A wire feeder rides on a robot's elbow, and this part carries it from one side.

Measure from the middle of the feeder's front edge, in the plane of its base.
- The feeder's base is 315 mm long and 220 mm wide. It has M8 threads, 16 mm deep, 40 and 200 mm behind the front edge and 70 mm either side of the middle. Its long lower edges are rounded to 6 mm.
- The only support is an upright 12 mm aluminium plate. Its face is 112 mm to the left of the middle; it is flat from about 5 to 110 mm behind the front edge, and curves away beyond.
- Feeder 9 kg, centred over its base; wire spool 8 kg, carried by the feeder 182 mm from the support's face and 520 mm behind the front edge. The arm's movements may double these loads.
- The feeder must come off with ordinary tools from below.
- Quantity: three a year.

A flat plate does this job, so it is laser-cut from 5052-H32, which welds well to the aluminium support. The outline is 315 x 224 mm, 2 mm wider than the feeder on each side, so the left edge meets the support while the feeder stays clear of it. Beside the feeder's rounded edge there is room for a weld fillet of 5 mm on top, no more.

The load hangs off that edge: 9.81 × (9 × 0.112 + 8 × 0.182) = 24 N·m. Over 100 mm of weld a 12 mm plate has a section modulus of 100 × 12² / 6 = 2,400 mm³. That gives 10 MPa at rest and 20 MPa when the arm doubles it. Feeder and spool also hang behind the weld, and twist it with 45 N·m. Against twist the plate's modulus is about 0.31 × 100 × 12² = 4,500 mm³, so this adds 10 MPa of shear at rest and 20 MPa doubled. Together the doubled loads come to √(20² + 3 × 20²) = 40 MPa, still under the 65 MPa at which 5052 softened by welding may yield. The thickness also matches the support, so both sides of the weld heat alike.

The shelf needs a 5 mm fillet underneath as well. The two have throats of 3.5 × 100 = 350 mm² each, at least 12 mm apart. The doubled loads put 48,000 / (12 × 350) = 11 MPa of pull and 90,000 / (12 × 350) = 21 MPa of shear on them, together no more than in the plate. The top fillet alone has a modulus of only 100 × 3.5² / 6 = 204 mm³, and would tear at 48,000 / 204 = 235 MPa.

Four 9 mm holes take M8 screws from below. The corners are rounded to 6 mm.

The part in FreeCAD (millimetres):

```python
"""Feeder shelf."""

import FreeCAD as App
import Part
from FreeCAD import Vector

CLEAR = {3: 3.4, 4: 4.5, 5: 5.5, 6: 6.6, 8: 9, 10: 11, 12: 13.5, 16: 17.5, 20: 22}
FEEDER = (315, 220, 215)
FEEDER_BOLTS = [(x, y) for x in (-40, -200) for y in (-70, 70)]
STRAP = 12


def holes(shape, points, d, depth):
    """Holes that go down from each place."""
    tools = [Part.makeCylinder(d / 2, depth, Vector(x, y, -depth)) for x, y in points]
    return shape.cut(tools)


def slab(w, h, r, x, y, z0, z1):
    box = Part.makeBox(w, h, z1 - z0, Vector(x - w / 2, y - h / 2, z0))
    corners = [
        e for e in box.Edges
        if abs(e.Vertexes[0].Z - e.Vertexes[-1].Z) > (z1 - z0) / 2
    ]
    return box.makeFillet(r, corners)


part = slab(FEEDER[0], FEEDER[1] + 4, 6, -FEEDER[0] / 2, 0, -STRAP, 0)
part = holes(part, FEEDER_BOLTS, CLEAR[8], STRAP)

result = part
Part.show(result)
```
